- A bright metal cap on the end of a pocket knife's handle. It backs up the blades' pivot pin and takes the knocks.
- Datum: the handle's centre, x along it, y toward the back, z outward from the steel side plate (0.8 mm, stainless) on which the cap sits.
- Pivot pin: 2.4 mm, soft stainless, at (-38.5, 0). Its end must hold here and hardly show.
- The side plate's outline, which the cap follows: end at x = -45 at the belly and -44.1 at the back, bowed out 0.5; back arc of radius 600 through y = 5.3, belly arc of radius 240 through y = -8.4, both centred on the +y side, so that the back is hollow; corner radii 3 and 2.2.
- A plastic cover meets it at x = -31, across a 0.15 mm gap for glue, on a joint leaning 6° that runs toward the middle as it nears the back. The cover is 2.2 mm high, crowned to radius 40 across the handle, with edges rounded to 1.7. The two must run on flush.
- A hard cut puts about 470 N sideways on the pin here.
- 100,000 a year.

Stainless 430 suits this cap: it stays soft enough to coin, welds to the stainless side plate and buffs bright without plating. At 100,000 a year a blanking and coining die pays, and it forms the crown and the 1.7 mm edge rounding without milling. The underside stays flat for spot welding.

The pin's hole is drilled after welding, through the side plate's own hole, so the two line up. It is 2.5 mm wide and flares at 90° to 3.3 mm at the outer face. The pin's end is riveted into the flare, which holds it against pulling out. It is then ground flush, and as pin and cap are both plain stainless, the joint nearly disappears.

The joint face is cut square to the underside at the 6° lean, so the 0.15 mm glue gap to the cover stays even over its full height.

CAD program (CadQuery, mm):

```python
"""Left bolster."""

import cadquery as cq
from math import hypot, radians, sqrt, tan

END_X, END_LEAN, END_BULGE = 45, 0.9, 0.5
BACK_Y, BACK_R, BACK_CORNER = 5.3, 600, 3
BELLY_Y, BELLY_R, BELLY_CORNER = -8.4, 240, 2.2
MID_Y, MID_R = (BACK_Y + BELLY_Y) / 2, 2 / (1 / BACK_R + 1 / BELLY_R)
CROWN_R, EDGE_R = 40, 1.7
SEAM_X = 31
SEAM_ANGLE = 6
SIDE_T = 2.2
PIVOT = dict(x=38.5, y=0, hole=2.5, head=3.3)


def arc_point(x, y0, radius):
    """The point at x on one of the handle's arcs."""
    return (x, y0 + radius - sqrt(radius**2 - x**2))


def crown_z(x, y):
    """Height over the liner of a side's crown."""
    across = MID_R - hypot(x, y - MID_Y - MID_R)
    return SIDE_T - CROWN_R + sqrt(CROWN_R**2 - across**2)


def handle_outline():
    back = [arc_point(k * (END_X - END_LEAN), BACK_Y, BACK_R) for k in (-1, 0, 1)]
    belly = [arc_point(k * END_X, BELLY_Y, BELLY_R) for k in (1, 0, -1)]
    outline = (
        cq.Workplane("XY")
        .moveTo(*back[0])
        .threePointArc(back[1], back[2])
        .sagittaArc(belly[0], END_BULGE)
        .threePointArc(belly[1], belly[2])
        .sagittaArc(back[0], END_BULGE)
        .close()
    )
    return (
        cq.Sketch()
        .face(outline.val())
        .vertices(">Y")
        .fillet(BACK_CORNER)
        .reset()
        .vertices("<Y")
        .fillet(BELLY_CORNER)
        .reset()
    )


def side():
    """The crowned, rounded form that a scale and its two bolsters share."""
    crown = cq.Solid.makeTorus(
        MID_R, CROWN_R, cq.Vector(0, MID_Y + MID_R, SIDE_T - CROWN_R), cq.Vector(0, 0, 1)
    )
    return (
        cq.Workplane("XY")
        .placeSketch(handle_outline())
        .extrude(2 * SIDE_T)
        .intersect(cq.Workplane(obj=crown))
        .faces(">Z")
        .edges()
        .fillet(EDGE_R)
    )


def seam(hand):
    """The joint between scale and bolster, facing the bolster."""
    return cq.Plane(
        origin=(hand * SEAM_X, 0, 0),
        xDir=(0, 0, 1),
        normal=(hand, tan(radians(SEAM_ANGLE)), 0),
    )


def countersunk(pin, d):
    """A shank of diameter d that rises through a side and flares to the pin's head."""
    top, r, head = crown_z(pin["x"], pin["y"]), d / 2, pin["head"] / 2
    return (
        cq.Workplane("XZ")
        .polyline([(0, 0), (r, 0), (r, top - head + r), (head + 1, top + 1), (0, top + 1)])
        .close()
        .revolve(360, (0, 0, 0), (0, 1, 0))
    )


hand = -1

block = (
    side()
    .intersect(cq.Workplane(seam(hand)).rect(END_X, END_X).extrude(END_X))
    .cut(countersunk(PIVOT, PIVOT["hole"]).translate((hand * PIVOT["x"], PIVOT["y"], 0)))
)

result = block
```
